The upper end of a table leg needs closing so that it can be screwed to the table. The leg is a stainless 304 tube, 101.6 mm square with a 4.76 wall, so its mouth measures 92.08. Datum: the tube's axis, in its end face.

The end face bears on a flat milled seat. An M24 socket screw, head 36 mm across, comes from inside the tube along the axis and is tightened to 300 Nm. An 8 mm pin in the seat stands 12 mm into the leg, 32 mm from the axis in both x and y. The leg must fit facing any of four ways.

The sliding lower leg, a tube open at the top, comes up round the screw's head to 17 mm from the end face. The load is 10 kN, plus 360 Nm in any direction. Quantity: 1200 a year.

A plate set inside the mouth keeps everything within the tube's outline. I use 304, like the tube, so the two weld cleanly and neither rusts. At 15 mm it leaves 2 mm before the lower leg touches, and it is deeper than the pin's 12 mm.

It is laser cut 91.28 mm square, 0.8 under the mouth, and pushed against two walls for welding. Its corners are rounded by 6 mm. A 4 mm bevel round the outer face takes the weld, and plate and tube are then faced together, so the blank carries stock there.

The screw passes a 24.5 mm hole. At 300 Nm it pulls about 62 kN. The fillet under its head reaches up to 26.4 mm across and would catch a sharp edge, so that the head wouldn't sit flat. The screw can also stand 0.25 off the hole's centre, which takes 26.9. So the hole has a 1.5 mm countersink at 45° on the inner face, 27.5 across. The head's 424 mm² of bearing then sees 146 MPa, within 304's 205. Four holes of 8.5 at ±32 receive the pin whichever way the leg faces.

CAD program (build123d, mm):

```python
"""Leg flange."""

from build123d import *

FIT_UP = 0.8  # play of a cut piece that is pushed to one side and welded
OUTER = 101.6
OUTER_WALL = 4.76
FLANGE_T = 15
PLUG_R = 6
PLUG_VEE = 4
SCREW_HOLE, PIN_HOLE, PIN_AT = 24.5, 8.5, 32  # the seat's pin keeps the leg square, facing any of four ways
SCREW_SINK = 1.5  # clears the fillet under the screw's head, also with the screw off centre


def square(side):
    return [(x * side / 2, y * side / 2) for x, y in ((-1, -1), (1, -1), (1, 1), (-1, 1))]


mouth = OUTER - 2 * OUTER_WALL
play = FIT_UP
thickness = FLANGE_T
holes = {SCREW_HOLE: [(0, 0)], PIN_HOLE: square(2 * PIN_AT)}

with BuildPart() as plug:
    with BuildSketch(), Locations((-play / 2, -play / 2)):
        RectangleRounded(mouth - play, mouth - play, PLUG_R)
    extrude(amount=-thickness)
    chamfer(plug.edges().group_by(Axis.Z)[-1], PLUG_VEE)
    for d, places in holes.items():
        with Locations(places):
            Hole(d / 2)
    inner_rims = plug.edges().filter_by(GeomType.CIRCLE).group_by(Axis.Z)[0]
    chamfer(inner_rims.sort_by(SortBy.RADIUS)[-1], SCREW_SINK)

result = plug.part
```
